Warm air from two 50 mm fans must leave a mobile robot near its rear end, and the same strip of cover carries the rear controls. With x from the body's middle and z from the floor: the skin lies 530 mm to the rear and 355 to each side, corners R40, over a steel wall 2 mm beneath. On both sides air may leave between x 378 and 470, z 337 and 376. On the end, devices for 22.3 mm holes stand at y -210, -120, -70, 100 and 210, z 355; the first has a 60 mm round plate. M3 threads wait at x 350 on each side and y ±280 on the end, z 355. A light band below ends at z 321, and the next cover begins at z 390; the side hatches end on x + z = 676. 100 a year, indoors, to IP20.

Aluminium 5052-H32, 2 mm thick, brings the cover flush with the skin. Every opening is laser-cut in the flat sheet before the corners are rolled, so the slots cost only cutting time.

The band is 68 mm high, from z 321 to 389. The 60 mm plate sits in it with 4 mm to spare above and below.

Two slots on each side, 11 mm high, give about 3100 mm² in all. A 50 mm fan blows through roughly 1300, so the outlets do not throttle the pair. A 14 mm web between the slots keeps the sheet stiff. Their front ends slope at 45°, like the band's own edge on x + z = 678. Slots 14 mm high would give about 4000 mm², but they would admit the 12.5 mm probe of IP20 and miss that class by 1.5 mm. A height of 11 mm stops the probe, and the 12 mm test finger too, and still gives more than the 2600 of the two fans.

The model, in CadQuery:

```python
"""Outlet band."""

import cadquery as cq

LENGTH, WIDTH, CORNER = 1060, 710, 40
END, SIDE = LENGTH / 2, WIDTH / 2
SEAM = 1
COVER_T = 2
LOW_BAND = (291, 321)
BUTTON_BAND = 390
SLANT_REAR = 677
OUTLET_X = 470
OUTLETS = (362, 337)
OUTLET_H = 11  # stops the 12.5 mm probe of IP20 and the 12 mm test finger
OUTLET_SLANT = 754
BUTTON_D = 22.3
REAR_STOP = (-210, 355)
ISOLATOR_AT = (210, 355)
RELEASES, CHARGE_SOCKET = [(-120, 355), (-70, 355)], (100, 355)  # brake releases of wheels and arm
REAR_DEVICES = [REAR_STOP, ISOLATOR_AT, CHARGE_SOCKET, *RELEASES]
SIDE_SCREWS = [(350, 355)]
END_SCREWS = [(-280, 355), (280, 355)]
COVER_HOLE = 4.2


def plan(inset, low, high):
    """The body's outline, drawn in by inset."""
    return (
        cq.Workplane("XY")
        .workplane(offset=low)
        .rect(LENGTH - 2 * inset, WIDTH - 2 * inset)
        .extrude(high - low)
        .edges("|Z")
        .fillet(CORNER - inset)
    )


def slant(total, z):
    return total - z, z


def side_prism(points):
    """A prism across the whole width, through corners in (x, z)."""
    return cq.Workplane("XZ").polyline(points).close().extrude(SIDE + 1, both=True)


def end_holes(d, spots):
    """Drills for the rear end, at spots in (y, z)."""
    return cq.Workplane("YZ", origin=(END, 0, 0)).pushPoints(spots).circle(d / 2).extrude(9, both=True)


low, high = LOW_BAND[1], BUTTON_BAND - SEAM
far = END + 1

# A sheet round the rear end of the body, with slanted ends on its legs
band = (
    plan(0, low, high)
    .cut(plan(COVER_T, low, high))
    .intersect(side_prism([
        (far, low),
        slant(SLANT_REAR + SEAM, low),
        slant(SLANT_REAR + SEAM, high),
        (far, high),
    ]))
)

# Cover screws
band = band.cut(
    cq.Workplane("XZ").pushPoints(SIDE_SCREWS).circle(COVER_HOLE / 2).extrude(SIDE + 1, both=True)
)
band = band.cut(end_holes(COVER_HOLE, END_SCREWS))

# Rear devices
band = band.cut(end_holes(BUTTON_D, REAR_DEVICES))

# Air outlets
for z in OUTLETS:
    band = band.cut(side_prism([
        slant(OUTLET_SLANT, z),
        (OUTLET_X, z),
        (OUTLET_X, z + OUTLET_H),
        slant(OUTLET_SLANT, z + OUTLET_H),
    ]))

result = band
```
